Under a pool cleaner's body hangs a steel ballast, and each of its ends needs a cover that keeps pool water out and stops the bar from shifting. From the face of the body's keel, whose round end is 38 mm across, an HDPE sleeve stands out 4 mm; it is 33.1 mm outside at the keel and 33.0 mm at its end. The 28 mm bar, 138 g, reaches 12.25 mm out from the same face. The cover sees water 3 m deep, chlorine, and knocks against steps, and must be fixed without glue. The yearly need is 120,000.

To seal without glue the cover is welded, and that calls for the sleeve's own material, HDPE. Its skirt slides over the sleeve, then narrows to 32.6 mm. That leaves about 0.2 mm a side to melt over the last 1.5 mm as the cap is driven home by ultrasound: a shear joint, which closes all round.

The outside is 38 mm, flush with the keel's end, and runs into a round dome with nothing to catch on steps. The wall is 2.3 to 2.6 mm. Inside the dome, four ribs 1.4 mm thick begin 12.25 mm from the rim, exactly where the bar ends, so the welded caps hold it from both sides.

It is injection moulded in a simple two-plate mould, parted and gated at the rim. The ribs point along the pull.

CAD program (CadQuery, mm):

```python
"""Ballast cap."""

import math

import cadquery as cq

DRAFT = 1
KEEL_T = 4
BULB_D = 38
SLEEVE_D = 33.2
BALLAST_L = 28.5
CAP_SKIRT, CAP_RIBS, CAP_RIB_T = 4, 4, 1.4  # the caps' ribs close on the ballast's ends
WELD_SHEAR, WELD_L = 0.2, 1.5  # a shear joint: so much of the sleeve melts as the cap sinks home

outer, inner, stop = BULB_D / 2, SLEEVE_D / 2, (BALLAST_L - KEEL_T) / 2
shear = inner - 0.1 - WELD_SHEAR

rib_h = outer + CAP_SKIRT - stop
spread = 2 * rib_h * math.tan(math.radians(DRAFT))
rib = (
    cq.Workplane("XY", origin=(inner - 4, 0, stop))
    .rect(8, CAP_RIB_T)
    .workplane(offset=rib_h)
    .rect(8 + spread, CAP_RIB_T + spread)
    .loft()
    .intersect(cq.Workplane("XY", origin=(0, 0, CAP_SKIRT)).sphere(inner + 0.5))
)

dome = outer - 0.1
c45 = math.cos(math.radians(45))
cap = (
    cq.Workplane("XZ")
    .polyline([
        (shear, CAP_SKIRT),
        (shear + 0.03, CAP_SKIRT - WELD_L),
        (inner, CAP_SKIRT - WELD_L - 0.5),
        (inner + 0.05, 0.5),
        (inner + 0.5, 0),
        (outer, 0),
        (dome, CAP_SKIRT),
    ])
    .threePointArc((dome * c45, CAP_SKIRT + dome * c45), (0, CAP_SKIRT + dome))
    .lineTo(0, CAP_SKIRT + shear)
    .threePointArc((shear * c45, CAP_SKIRT + shear * c45), (shear, CAP_SKIRT))
    .close()
    .revolve(360, (0, 0, 0), (0, 1, 0))
)
for i in range(CAP_RIBS):
    cap = cap.union(rib.rotate((0, 0, 0), (0, 0, 1), i * 360 / CAP_RIBS))

result = cap
```
